- Shaft on which a coater's specimen head tilts, 60° each way. It carries the head from one side.
- Datum: the tilt axis at the worm wheel's mid-plane; plus is away from the head.
- Two ball bearings, 10 × 19 × 5, at -8.5 to -3.5 and 9 to 14. Their outer rings slide in the case, so the inner rings must sit tight.
- Worm wheel: bronze; its hub fills the space between the inner rings. Bore 10.025, with an M3 set screw at 5.3.
- The case's wall, -13 to -9.5, has a 13 mm passage. Bearings and wheel are fitted from the plus side.
- Head: aluminium boss with its face at -14 and an 8 mm hole, 12.5 deep, which opens into the room of the head's own worm wheel, so that no air is trapped.
- Loads: 0.4 N m from the tilt drive; head and specimens, estimated at 0.7 kg, act at -45.
- High vacuum, with fluorinated grease.
- 300 a year.

Both bearings and the wheel go on from one end, so the journal keeps one diameter, 10.005 mm, from the collar to its tip. That is 0.005 mm over the bearings' bore, which holds the inner rings tight, while the wheel still slides on with 0.02 mm of play.

I turn it from stainless steel 304, which needs no coating in the vacuum. A 12.5 mm collar stops the first bearing, passes the 13 mm hole freely and rests on the head's boss. This sets the 1 mm gap between head and case.

The other end is 8.04 mm across and pressed 9.5 mm deep into the boss, so no screw can work loose there. The head's weight bends it at the boss's face: 7 N × 31 mm / 51 mm³ = 4.3 MPa.

The wheel's set screw bears on a flat 0.5 mm deep. On the round journal its burr would jam the wheel when it has to come off.

The model, in build123d:

```python
"""Trunnion."""

from build123d import *

CUT = Mode.SUBTRACT
PRESS = 0.02  # the stub is turned twice this over the head's 8 mm hole
TILT_BACK = 40
CASE_HALF = 13
BEARING_Z = (-8.5, 9)
WHEEL_SCREW_Z = 5.3
BEARING_W = 5
TRUNNION_D = 8
JOURNAL_D = 10.005
COLLAR_D = 12.5
TRUNNION_END = -23.5
WHEEL_FLAT_R = 4.5
WHEEL_FLAT = (WHEEL_SCREW_Z - 2.5, WHEEL_SCREW_Z + 2.5)
TILT_BOSS = TILT_BACK - CASE_HALF - 1


def block(x0, x1, y0, y1, z0, z1, mode=Mode.ADD):
    with Locations(((x0 + x1) / 2, (y0 + y1) / 2, (z0 + z1) / 2)):
        Box(abs(x1 - x0), abs(y1 - y0), abs(z1 - z0), mode=mode)


def rod(d, z0, z1, places=((0, 0),), mode=Mode.ADD):
    with Locations(*[(x, y, (z0 + z1) / 2) for x, y in places]):
        Cylinder(d / 2, abs(z1 - z0), mode=mode)


def lead_in(part, size, *rims):
    """Chamfers the round edges of these (diameter, z)."""
    circles = part.edges().filter_by(GeomType.CIRCLE)
    chamfer([e for e in circles if any(abs(2 * e.radius - d) + abs(e.arc_center.Z - z) < 0.001 for d, z in rims)], size)


def wheel_flat():
    """The seat of the worm wheel's set screw."""
    block(-JOURNAL_D, -WHEEL_FLAT_R, -JOURNAL_D, JOURNAL_D, *WHEEL_FLAT, CUT)


top, stub, shoulder = BEARING_Z[1] + BEARING_W, TRUNNION_D + 2 * PRESS, TILT_BOSS - TILT_BACK
with BuildPart() as part:
    rod(JOURNAL_D, BEARING_Z[0], top)
    rod(COLLAR_D, shoulder, BEARING_Z[0])
    rod(stub, TRUNNION_END, shoulder)
    lead_in(part, 0.5, (JOURNAL_D, top), (stub, TRUNNION_END))
    wheel_flat()

result = part.part
```
